- Job: the lower side member of a two-wheeled cart, carrying a wheel at its front and half of a lamp post near its middle.
- Datum: the axle centre; distances run backward.
- Axle: an M12 bolt, horizontal and square to the rail. The wheel clamps against the outer face through a 24 mm washer. A spacer 18 mm in diameter and 22 mm long enters from the inner face and ends flush with it.
- Welded on top: an upright tube at 46 mm, a strut at 452 mm, and the post's base plate from 468 to 604 mm. All tubes are 25 mm square.
- Welded to the inner face: a cross tube at 46 mm.
- Rear end: butts on a leg's flat face at 995.5 mm. The front end gets a welded cap.
- Load: 330 N upward at the wheel over a bump, with the post 514 mm behind.
- Outdoors, hosed down. 4,000 a year, left and right.

The bump decides the section. With no help from the members above, the rail sees 330 N x 514 mm = 170 N m at the post. A 25 x 25 x 3 mm tube has a section modulus of 1,674 mm³, so that is 101 MPa. 6061-T6 keeps 115 MPa beside a weld, so it holds even alone, though narrowly.

The tube is sawn to 1,023.5 mm, which leaves 28 mm ahead of the axle. The outer wall has a 12.5 mm hole for the bolt. The inner wall has an 18.5 mm hole, so the spacer slides through and stands on the inside of the outer wall: 25 - 3 = 22 mm, flush as asked. Both holes are drilled in a jig. The section is symmetrical, so the same rail turned over serves the other side. It is powder coated after welding.

CAD program (FreeCAD, mm):

```python
"""Lower rail, along z from its sawn front end: the brief's datum, the axle centre, is at z = 28.

The outer face is toward +x. The Y values count backward from the post's centre.
"""

import FreeCAD as App
import Part
from FreeCAD import Vector

TUBE, TUBE_WALL, TUBE_R = 25, 3, 2.5
NOSE_Y = -542
AXLE_Y = -514
LEG_Y = 494
RAIL_END = LEG_Y - TUBE / 2
AXLE_HOLE = 12.5
AXLE_SLEEVE_D = 18
SLEEVE_PLAY = 0.5

length = RAIL_END - NOSE_Y
at = AXLE_Y - NOSE_Y
hole = AXLE_HOLE
sleeve_d = AXLE_SLEEVE_D

inside = TUBE - 2 * TUBE_WALL
bore = Part.makeBox(inside, inside, length, Vector(-inside / 2, -inside / 2, 0))
tube = Part.makeBox(TUBE, TUBE, length, Vector(-TUBE / 2, -TUBE / 2, 0))
corners = [e for e in tube.Edges if e.BoundBox.ZLength > length / 2]
tube = tube.makeFillet(TUBE_R, corners).cut(bore)

axle = Vector(0, 0, at)
tube = tube.cut(Part.makeCylinder(hole / 2, TUBE, axle, Vector(1, 0, 0)))
tube = tube.cut(Part.makeCylinder((sleeve_d + SLEEVE_PLAY) / 2, TUBE, axle, Vector(-1, 0, 0)))

result = tube
Part.show(result)
```
